Canisters of up to 400 N are slid under a filling lance on a small roller deck. Two of these parts, one at each end of the rollers, carry the deck.

1. The rollers are 50 mm in diameter and turn on fixed PP axles of 20 mm. Their tops must lie 65 mm above the bay's floor.
2. The smallest canister is 230 mm long in the rolling direction and must always stand on three rollers or more. The bay's side walls, between which it can be pushed, stand 234 and 236 mm from the middle of the deck.
3. The deck stands loose on level strips of the floor and is lifted out for washing, through a doorway 414 mm wide. Rollers and floor must not touch.
4. Canisters slide over the ends of the rollers, so nothing may stand above these.
5. Acid drips, rinse water.
6. 40 pieces a year, for 20 cabinets.

Axles of PP can be welded into rails of PP, which makes the deck one piece with no screws to corrode. The rails are routed from 15 mm flame-retardant sheet.

Six axle holes stand at a pitch of 60 mm, at 30, 90 and 150 mm to each side of the middle. Three pitches are 180 mm, so a 230 mm canister covers at least three rollers while it stands within the rail's length. Pushed against a side wall, its edge stops 4 or 6 mm short of the middle, and the three rollers on that side lie under it. Five holes at a pitch of 75 mm would leave it on only two there, as the third roller would stand in the middle. The designer of the rollers is asked for six to a deck, each with its axle and two bushes; 10 mm stay open between them for rinsing. With 30 mm beyond the outer axles the rail is 360 mm long and passes the 414 mm doorway.

The foot is 40 mm below the axles: 40 + 25 puts the roller tops at 65 mm and leaves 15 mm under the rollers for rinsing. The top edge is 20 mm above the axles, 5 mm below the roller tops, so canisters slide over it.

If one hole took the full 400 N, it would see 400 N / (20 x 15 mm) = 1.3 MPa. Corners have a radius of 4 mm for wet gloves.

The model, in CadQuery:

```python
"""Canister rail."""

import cadquery as cq

WALL = 15
ROLLER_PITCH = 60
AXLE_D = 20
RAIL_HEIGHT = 60
RAIL_DROP = 40
RAIL_END = 30
CAN_ROLLERS = [(k - 2.5) * ROLLER_PITCH for k in range(6)]  # three to each side, for a canister pushed against a wall

length = CAN_ROLLERS[-1] - CAN_ROLLERS[0] + 2 * RAIL_END

result = (
    cq.Workplane("XY")
    .box(length, RAIL_HEIGHT, WALL, centered=(True, False, False))
    .translate((0, -RAIL_DROP, 0))
    .edges("|Z")
    .fillet(4)
    .faces(">Z")
    .workplane(origin=(0, 0, 0))
    .pushPoints([(x, 0) for x in CAN_ROLLERS])
    .hole(AXLE_D)
)
```
